A steering tiller folds back through 60 degrees about a horizontal pivot, many times a day and outdoors. The pivot joins two 6 mm steel plates, reamed to 16 mm, whose outer faces are 63 mm apart; the tiller's tube, 50 mm wide with 16 mm holes, swings between them. When the tiller is locked upright, a 300 N push forward at the grips, 600 mm up, works against a stop plate whose top edge is only 18 mm above the pivot, and loads the pivot with about 10 kN. A pull of 300 N works against the lock, 50 mm above the pivot, and loads it with 3.3 kN. Beyond the left plate 12 mm is free. The pivot has to come out to the right for service, and must not work loose. One goes in each machine, 60 a year.

Strength is no problem here: if one side takes all 10 kN, a 16 mm section of 200 mm² sees 50 MPa in shear. Wear in thin plates and tube walls matters more, so the pin is 42CrMo4, turned, hardened and ground to 15.95 mm. That leaves 0.05 mm of play in the reamed holes.

A 24 mm head, 5 mm thick, bears on the right plate, so the pin draws out that way. At the left a groove for a standard 16 mm circlip begins 63.2 mm from the head. The 0.2 mm over the 63 mm grip lets the ring snap in without squeezing the plates.

The shank ends 69 mm from the head, 6 mm beyond the plate and well inside the free 12 mm. Its end has a 1 mm chamfer to find the holes.

The part in build123d (millimetres):

```python
"""Tiller pin."""

import math
from build123d import *

WALL_T = 12
PIVOT_BOSS_Y = 102
SHIM_T = 1
BRACKET_Y = 25.5
BRACKET_T = 6
ARM_T = 6
ARM_HALF = 23
LUG_Z = ARM_HALF + ARM_T + 1
ROLLER_L = 82
LIFT_EYE_W = 40
LIFT_BOSS_L = 14
TELE_EYE_W = 24
LUG_T = 8
NOSE_Y, NOSE_T, TRUNNION_T, CLAW_T, PLAY = 39, 12, 8, 8, 0.5
ROCKER_Y = 15
ROCKER_T = 12
LINK_T = 10
FORK_Z = 62
FORK_T = 15
LEVER_Z = 21
LEVER_T = 12
PORT_D = 9.73
PIN_PLAY = 0.05
PIN_HEAD = 5
CLIPS = {16: (15.2, 1), 20: (19, 1.2), 22: (21, 1.2), 25: (23.9, 1.2), 30: (28.6, 1.5)}  # DIN 471: groove, thickness
CLIP_PLAY = 0.2
PITCH = {3: 0.5, 5: 0.8, 6: 1, 8: 1.25, PORT_D: 0.907, 10: 1.5, 12: 1.75, 16: 2}
CUT = Mode.SUBTRACT


def outline(points, r=0, mode=Mode.ADD):
    """A face through corners (x, y), rounded by r, and round discs (x, y, radius); a negative radius is a hollow."""
    spots = [(*p, 0)[:3] for p in points]
    if sum(a[0] * b[1] - a[1] * b[0] for a, b in zip(spots, spots[1:] + spots[:1])) < 0:
        spots.reverse()
    lines, edges = [], []
    for (x0, y0, r0), (x1, y1, r1) in zip(spots, spots[1:] + spots[:1]):
        angle = math.atan2(y1 - y0, x1 - x0) + math.asin((r0 - r1) / math.hypot(x1 - x0, y1 - y0))
        out = Vector(math.sin(angle), -math.cos(angle))
        lines.append((Vector(x0, y0) + out * r0, Vector(x1, y1) + out * r1))
    for (a, b), (c, _) in zip(lines, lines[1:] + lines[:1]):
        edges.append(Edge.make_line(a, b))
        if (c - b).length > 1e-6:
            edges.append(Edge.make_tangent_arc(b, b - a, c))
    face = Face(Wire(edges))
    if r:
        face = face.fillet_2d(r, [v for v in face.vertices() if any(not p[2] and math.dist(p[:2], (v.X, v.Y)) < 1e-6 for p in spots)])
    add(face, mode=mode)


def half_section(points):
    """The sketch of a turned piece, as (radius, z)."""
    with BuildSketch(Plane.XZ) as section:
        outline(points)
    return section.sketch


def tapped_end(d, depth, z=0, floor=0, frame=Pos()):
    """A blind tapped hole down the axis from z, with its core hole and drill point."""
    core, floor = (d - PITCH[d]) / 2, floor or depth + 3 * PITCH[d]
    steps = [(0, 0), (d / 2, 0), (d / 2, depth), (core, depth), (core, floor), (0, floor + 0.6 * core)]
    add(revolve(half_section([(r, z - h) for r, h in steps]), Axis.Z, mode=Mode.PRIVATE).moved(frame), mode=CUT)


def pin(d, grip, room, head):
    """A pivot pin, shank toward -z, with a groove for a DIN 471 circlip; without a head it is tapped for a keeper plate."""
    r, (groove, clip), top = (d - PIN_PLAY) / 2, CLIPS[d], d / 2 + 4
    seat, end = -grip - room, -grip - 6
    crown = [(0, PIN_HEAD), (top - 1, PIN_HEAD), (top, PIN_HEAD - 1), (top, 0), (r, 0)] if head else [(0, 0), (r - 0.5, 0), (r, -0.5)]
    with BuildPart() as shaft:
        revolve(half_section([*crown, (r, seat), (groove / 2, seat), (groove / 2, seat - clip - 0.1), (r, seat - clip - 0.1), (r, end + 1), (r - 1, end), (0, end)]), Axis.Z)
        if not head:
            tapped_end(8, 16)
    return shaft.part


TRUNNION_Y = NOSE_Y + NOSE_T
LINK_Y = ROCKER_Y + ROCKER_T + PLAY
FORK_TOP = FORK_Z + FORK_T
GRIPS = {"Boom pivot pin": (30, 2 * PIVOT_BOSS_Y), "Lift rod pin": (30, LIFT_EYE_W + 2 * (1 + WALL_T + LIFT_BOSS_L)), "Telescope pin": (20, TELE_EYE_W + 2 * (1 + LUG_T)),
         "Hitch pin": (25, 2 * (TRUNNION_Y + TRUNNION_T + CLAW_T)), "Rocker pin": (25, 2 * TRUNNION_Y), "Tilt pin": (30, 2 * TRUNNION_Y), "Link pin": (25, 2 * (LINK_Y + LINK_T)),
         "Swing pin": (30, 2 * (FORK_TOP + PLAY)), "Lever pin": (20, 2 * (LEVER_Z + LEVER_T)), "Stabiliser pin": (25, 2 * (LUG_Z + WALL_T)),
         "Roller axle": (16, ROLLER_L + 2 * (1 + ARM_T)), "Tiller pin": (16, 2 * (BRACKET_Y + BRACKET_T))}
SHIMMED = ["Boom pivot pin", "Lift rod pin", "Hitch pin", "Rocker pin", "Tilt pin", "Link pin", "Swing pin"]
CLIP_ROOMS = {name: CLIP_PLAY + SHIM_T * (name in SHIMMED) for name in GRIPS}
name = "Tiller pin"

result = pin(*GRIPS[name], CLIP_ROOMS[name], head=name not in ("Rocker pin", "Tilt pin"))
```
